Three gear wheels stand in a row behind a robot's forearm. This one is the foremost and turns the outermost of three nested shafts. 3,000 a year. Heights are forward from the motors' mounting face.

- Pinion: module 2, 28 teeth, 100 mm off the axis, at 87 to 107. This wheel has 72 teeth.
- The next wheel's teeth end at 82.
- A bearing, 60 × 95 × 18, at 120 to 138 carries this wheel in the forearm.
- The wheel itself carries the outer ring of a 40 × 62 × 12 bearing, at 88 to 100.
- The driven tube is 45 mm across and starts at 108.5. Its key is 10 wide, stands 2.5 out and lies at 111.5 to 139.5.
- A 30 mm shaft passes through.
- On assembly the wheel passes a bore of 156.
- Peak torque 44.3 N m, 1,420 rpm, in grease.

The wheel is also a bearing housing and a shaft coupling, so all its seats are machined in one piece of quenched and tempered 42CrMo4. Hobbing comes last, on the finished journal.

At module 2 the wheel is 148 mm across and passes the 156 bore. Its teeth are 18 mm wide, at 88 to 106, so the pinion overlaps them by 1 mm on each side. The force is 44.3 / 0.072 = 615 N.

The inner bearing's ring sits in a 62 mm bore inside the toothed part, which costs no length. A web with a 36 mm hole separates it from the 45 mm socket and clears the passing shaft by 3.

The hub's outside steps from a 68 mm shoulder to the 60 mm journal. At the keyway's corners 4.2 mm of steel remain under the journal, and 3.2 at the hub's thinner end. The keyway is broached right through, as a broach needs an open end.

The model, in CadQuery:

```python
"""J4 wheel."""

import math
import cadquery as cq

LEAD = 0.5
PRESS = 0.01
KEYS = {24: (8, 7, 4), 32: (10, 8, 5), 45: (10, 6, 3.5)}

# the turned blank along z from start: (diameter, up to z) outside and inside
start = 88
outside = [(148, 106), (68, 120), (60 + PRESS, 138), (58, 150)]
inside = [(62, 100), (56, 102), (36, 108), (45, 150)]

# its teeth between two heights, and the shaft that it is keyed to
module, teeth = 2, 72
face = (88, 106)
shaft = 45
BACKLASH = 0.08  # off each gear's teeth: a pair runs free with its centres 0.22 too close


def polar(r, angle):
    return r * math.cos(math.radians(angle)), r * math.sin(math.radians(angle))


def contour(start, steps, way):
    """The (radius, z) line of a row of diameters, with a lead-in on each outer corner; way is 1 outside, -1 in a bore."""
    points, low = [], start
    for k, (d, high) in enumerate(steps):
        r = d / 2
        before, after = (not 0 <= j < len(steps) or way * (d - steps[j][0]) > 3 * LEAD for j in (k - 1, k + 1))
        points += [(r - way * LEAD, low), (r, low + LEAD)] if before else [(r, low)]
        points += [(r, high - LEAD), (r - way * LEAD, high)] if after else [(r, high)]
        low = high
    return points


def keyway_top(shaft):
    wide, high, sunk = KEYS[shaft]
    return shaft / 2 - sunk + high + 0.3


def hub_keyway(shaft, low, high):
    return (
        cq.Workplane("XY")
        .box(keyway_top(shaft), KEYS[shaft][0], high - low, centered=(False, True, False))
        .translate((0, 0, low))
    )


def half_tooth(module, teeth, r, backlash=BACKLASH):
    """Half the angle of a 20 degree involute tooth at radius r."""
    pitch, pressure = module * teeth / 2, math.radians(20)
    roll = math.acos(min(pitch * math.cos(pressure) / r, 1))
    return (math.pi * module / 2 - backlash) / (2 * pitch) + math.tan(pressure) - pressure - math.tan(roll) + roll


blank = (
    cq.Workplane("XZ")
    .polyline(contour(start, outside, 1) + contour(start, inside, -1)[::-1])
    .close()
    .revolve(360, (0, 0, 0), (0, 1, 0))
)

pitch = module * teeth / 2
root, tip = pitch - 1.25 * module, pitch + 1.05 * module
flank = [
    polar(r, 180 / teeth - math.degrees(half_tooth(module, teeth, r)))
    for r in (root, (root + tip) / 2, tip)
]
other = [(x, -y) for x, y in flank]

gap = (
    cq.Workplane("XY", origin=(0, 0, face[0]))
    .moveTo(*flank[0])
    .threePointArc(flank[1], flank[2])
    .lineTo(tip + 1, 0)
    .lineTo(*other[2])
    .threePointArc(other[1], other[0])
    .close()
    .extrude(face[1] - face[0])
    .val()
)
gaps = (
    cq.Workplane("XY")
    .polarArray(0, 180 / teeth, 360, teeth)
    .eachpoint(lambda loc: gap.moved(loc))
)

result = blank.cut(gaps).cut(hub_keyway(shaft, start, outside[-1][1]))
```
